- Presses a harvester's guide bar up against its swinging holder. The bar is changed in the forest, with one key.
- Distances run along the bar from the saw's axis. The holder has two M12 threads, at 110 and 170 mm, and ends at 200 mm.
- The bar is 6 mm thick with a 15 mm slot along its middle. It slides there to tension the chain.
- The chain runs along both edges: 45 mm from the middle line at 75 mm, 51 mm at 198 mm. The sprocket's radius is 39 mm.
- Load: up to 350 N m swinging the bar, and a chain pull of 1.8 kN.
- The underside scrapes over stumps, sand and frozen bark.
- 200 a year, plus spares.

The screw heads can't hold the bar on their own. An M12 head is 18 mm wide over a 15 mm slot, so only 1.5 mm would bear on each side. The clamp spreads that force over the bar's full middle.

Only its screws' heads lie lower at the holder, so it gets scraped, and I make it from 10 mm wear steel of 450 HB. Laser cutting gives the outline and both 13.5 mm holes, and nothing needs machining. Zinc flake keeps rust off the face against the bar.

The plate runs from 75 to 198 mm: 36 mm clear of the sprocket and just short of the holder's end. It widens from 60 to 76 mm as the bar does, and stays at least 13 mm inside the chain on both sides. The outer corners are rounded to 20 mm, so that they slide off a stump.

The model, in CadQuery:

```python
"""Bar clamp."""

import cadquery as cq

CLEAR = {4: 4.5, 5: 5.5, 6: 6.6, 8: 9, 10: 11, 12: 13.5, 16: 17.5, 20: 22}
BAR_BOLTS, HOLDER_REACH, CLAMP_T = (110, 170), 200, 10  # the holder swings clear of a stem of 600

plate = (
    cq.Workplane("XY")
    .polyline([(75, -30), (HOLDER_REACH - 2, -38), (HOLDER_REACH - 2, 38), (75, 30)])
    .close()
    .extrude(CLAMP_T)
    .edges("|Z and <X")
    .fillet(10)
    .edges("|Z and >X")
    .fillet(20)
    .faces(">Z")
    .workplane(origin=(0, 0, CLAMP_T))
    .pushPoints([(x, 0) for x in BAR_BOLTS])
    .hole(CLEAR[12])
)

result = plate
```
